This is the last gear in a toy car's drive, and it carries the road wheel. Heights are from its inner face.

- Driven by 14 teeth, module 0.5, shifted +0.25, at 12 mm centres, present up to 2.35 mm.
- Housing: inside wall at 2.7 mm, outside at 3.9 mm, with a 7.2 mm bearing bore through it.
- A 2 mm steel pin continues the axis inward to a second bearing. Its end, finely knurled to 2.1 mm over 3 mm, reaches 6.25 mm into this part and must turn with it.
- Wheel seat: 5.4 mm across, flats 3.7 mm apart, ending at 13.9 mm. The wheel grips the last 4.4 mm and is held by a 2.2 mm thread-forming screw that enters 4.4 mm.
- Loads: 40 mN m with the wheel held, and up to 40 N sideways at 12.65 mm from a hand on the car.
- 100 rpm, greased; 200,000 a year.

Gear and wheel shaft carry the same torque, so I mould them as one piece in acetal. That also gives a good bearing surface in the housing.

The gear has 34 teeth, 2.1 mm wide. A 9 mm collar behind them stops 0.15 mm short of the housing wall and takes outward thrust. The 7 mm journal runs in the 7.2 mm bore.

Where the flatted shaft leaves the journal, 40 N acts 8.25 mm further out. That is 330 N mm on a section modulus of 10 mm³, or 33 MPa, and a 0.3 mm fillet eases the corner. The last 4.4 mm of the shaft is straight so that the wheel fits snugly. The rest has draft.

The inner bore is 1.95 mm. The pin's plain length is a press fit that holds it square, and its knurl carries the turning. From the outer end a 1.7 mm hole, 6.2 mm deep, takes the screw. About 1.4 mm of solid material stays between the two holes.

CAD program (build123d, mm):

```python
"""Output gear."""

import math
from build123d import *

PIN_DRAFT = 0.55
PIN_LEAN = math.tan(math.radians(PIN_DRAFT))
UP = (Align.CENTER, Align.CENTER, Align.MIN)
SIDES = (-1, 1)  # the two flanks of a tooth
BOX_HALF = 9.4
BOX_WALL = 1.2
FLOOR_Z = BOX_HALF - BOX_WALL
PIN_Z = -8.4
PIN_BOSS_Z = -5.2
MODULE, PRESSURE_ANGLE, TOOTH_THINNING = 0.5, 20, 0.06
LARGE_TEETH = 34
SPUR_SHIFT = 0.25
END_PLAY = 0.15
COMPOUND_H = 4.6
OUTPUT_T = 2.1
SPACER_H = 5.8
SECOND_GEAR_Z = PIN_BOSS_Z + SPACER_H + END_PLAY
OUTPUT_Z = SECOND_GEAR_Z + COMPOUND_H + END_PLAY
AXLE_PIN_L, AXLE_PIN_Z = 20, PIN_Z + END_PLAY
OUTPUT_BORE, OUTPUT_BORE_L = 1.95, AXLE_PIN_Z + AXLE_PIN_L - OUTPUT_Z  # the pin is pressed to the bore's floor; its plain land holds it square
JOURNAL_D = 7
COLLAR_D = 9
SHAFT_D, SHAFT_FLATS, SHAFT_OUT, SHAFT_HOLE, SHAFT_HOLE_L = 5.4, 3.7, 10, 1.7, 6.2  # TT gear motor wheel shaft
HUB_BACK = 1.4
SOCKET_DEPTH = 3


def polar(radius, angle):
    return radius * math.cos(math.radians(angle)), radius * math.sin(math.radians(angle))


def flatted(diameter, flats, corner_r=0):
    """A circle with two flats square to y."""
    with BuildSketch() as section:
        Circle(diameter / 2)
        Rectangle(diameter + 1, flats, mode=Mode.INTERSECT)
        if corner_r:
            fillet([v for v in section.vertices() if abs(v.Y) > flats / 4], corner_r)
    return section.sketch


def cored(diameter, depth):
    """Radii and height of the cone that a core pin leaves, from its mouth."""
    return diameter / 2, diameter / 2 - depth * PIN_LEAN, depth


def gear_outline(teeth, shift, tip_d=None):
    """Involute teeth, the first one on +x."""
    alpha = math.radians(PRESSURE_ANGLE)
    pitch_r = MODULE * teeth / 2
    base_r, root_r = pitch_r * math.cos(alpha), pitch_r + MODULE * (shift - 1.25)
    tip_r = tip_d / 2 if tip_d else pitch_r + MODULE * (shift + 1)
    thickness = MODULE * (math.pi / 2 + 2 * shift * math.tan(alpha)) - TOOTH_THINNING
    foot_r = root_r + 0.2 * MODULE
    flank_r = max(base_r, foot_r)

    def flank(radius, middle, way):
        angle = math.acos(min(1, base_r / radius))
        half = thickness / 2 / pitch_r + math.tan(alpha) - alpha - math.tan(angle) + angle
        return polar(radius, middle + way * math.degrees(half))

    step = 360 / teeth
    with BuildSketch() as outline:
        with BuildLine():
            for middle in (k * step for k in range(teeth)):
                for way in SIDES:
                    ThreePointArc(*[flank(r, middle, way) for r in (flank_r, (flank_r + tip_r) / 2, tip_r)])
                    if flank_r > foot_r:
                        Line(flank(foot_r, middle, way), flank(flank_r, middle, way))
                Line(flank(tip_r, middle, -1), flank(tip_r, middle, 1))
                ThreePointArc(flank(foot_r, middle, 1), polar(root_r, middle + step / 2), flank(foot_r, middle + step, -1))
        make_face()
    return outline.sketch


journal_h, shaft_h = BOX_HALF + 0.5 - OUTPUT_Z, BOX_HALF + SHAFT_OUT - OUTPUT_Z
with BuildPart() as gear:
    extrude(gear_outline(LARGE_TEETH, -SPUR_SHIFT), OUTPUT_T, dir=(0, 0, 1))
    Cylinder(COLLAR_D / 2, FLOOR_Z - END_PLAY - OUTPUT_Z, align=UP)  # thrust collar
    Cylinder(JOURNAL_D / 2, journal_h, align=UP)
    chamfer(gear.faces().sort_by(Axis.Z)[-1].edges(), 0.3)
    with BuildSketch(Plane.XY.offset(shaft_h - SOCKET_DEPTH - HUB_BACK)) as seat:
        add(flatted(SHAFT_D, SHAFT_FLATS))
    extrude(amount=SOCKET_DEPTH + HUB_BACK)  # the wheel's seat is straight
    extrude(seat.sketch, journal_h - shaft_h + SOCKET_DEPTH + HUB_BACK, taper=-PIN_DRAFT)
    chamfer(gear.faces().sort_by(Axis.Z)[-1].edges(), 0.3)
    shoulder = gear.faces().filter_by(Plane.XY).sort_by(Axis.Z)[-2]
    fillet(shoulder.inner_wires()[0].edges(), 0.3)
    Cylinder(OUTPUT_BORE / 2, OUTPUT_BORE_L, align=UP, mode=Mode.SUBTRACT)  # grips the axle pin
    Cone(OUTPUT_BORE / 2 + 0.3, OUTPUT_BORE / 2, 0.3, align=UP, mode=Mode.SUBTRACT)
    with Locations(Pos(0, 0, shaft_h) * Rot(180, 0, 0)):  # cored for a 2.2 hub screw
        Cone(*cored(SHAFT_HOLE, SHAFT_HOLE_L), align=UP, mode=Mode.SUBTRACT)

result = gear.part
```
